Two contacts close the ends of a three-cell battery chain, one at plus and one at minus. Heights are from the underside of the plastic tray.
- The contact drops from above into a slot, which starts at 1.5 mm and must wedge it. At its floor the slot is 7.6 mm wide and 0.26 mm deep, and it widens upward by 0.5° on each side.
- The cell's axis is at 8.85 mm. At the minus end a conical spring with an 8 mm base is soldered on there.
- An insulated wire, 0.9 mm thick, is soldered on above the cell's holder, which ends at 11 mm at plus and at 5.5 mm at minus. At plus it leaves backward through a notch in the end wall, 3 mm wide, open from 11 mm up and centred 4.2 mm to one side of the contact's centre line. At minus it leaves to the other side.
- The tray's rim is at 15 mm, and a side wall stands 7.5 mm from the contact's centre line. Nothing may stand above the rim.
- Current: 1.5 A at most. Indoor use.
- 40,000 a year, preferably one shape for both ends.

A flat blank is enough, since the slot holds it and the spring gives the pressure. I stamp it from 0.3 mm DC01 strip and nickel-plate it, so that it solders and doesn't rust. The strip is 0.04 mm thicker than the slot is deep at its floor, which wedges it.

The tongue is 7.6 mm wide and runs down to 1.5 mm. At 1.5 A its 2.3 mm² carry less than 0.7 A/mm². Above the holder it widens to a bar 11 mm wide, from 11.2 to 14 mm, so its top stays 1 mm below the rim.

The bar has a 1 mm eye on each side, 4.2 mm from the middle. With two eyes the piece is symmetrical and serves both ends, whichever way the wire leaves. At least 0.8 mm of metal stays round each eye, more than twice the thickness, so the punch doesn't tear the edge. Corners are rounded to 0.5 mm.

The part in FreeCAD (millimetres):

```python
"""End contact, lying flat on z = 0: y is the height from the tray's underside, and x = 0 is the contact's centre line."""

import FreeCAD as App
import Part
from FreeCAD import Vector

WALL = 1.5
EDGE = 0.5
SIDES = (-1, 1)
STRIP, CONTACT_BAR, CONTACT_TONGUE, END_HALF = 0.3, (11.2, 14), 7.6, 5.5  # contacts
TAG_X = 4.2
TAG_Z = 12.6
TAG_HOLE = 1


def post(x, y, d, z0, z1):
    """A circle drawn at z0 and extruded to z1."""
    return Part.makeCylinder(d / 2, z1 - z0, Vector(x, y, z0))


def mirrored(half):
    return half + [(-x, y) for x, y in reversed(half)]


END_OUTLINE = mirrored([(CONTACT_TONGUE / 2, WALL), (CONTACT_TONGUE / 2, CONTACT_BAR[0]), (END_HALF, CONTACT_BAR[0]), (END_HALF, CONTACT_BAR[1])])


def contact(outline):
    points = [Vector(x, y, 0) for x, y in outline]
    blank = Part.Face(Part.makePolygon(points + points[:1])).extrude(Vector(0, 0, STRIP))
    corners = [e for e in blank.Edges if e.BoundBox.ZLength > STRIP / 2]
    return blank.makeFillet(EDGE, corners)


end = contact(END_OUTLINE)
for side in SIDES:
    end = end.cut(post(side * TAG_X, TAG_Z, TAG_HOLE, 0, STRIP))

result = end
Part.show(result)
```
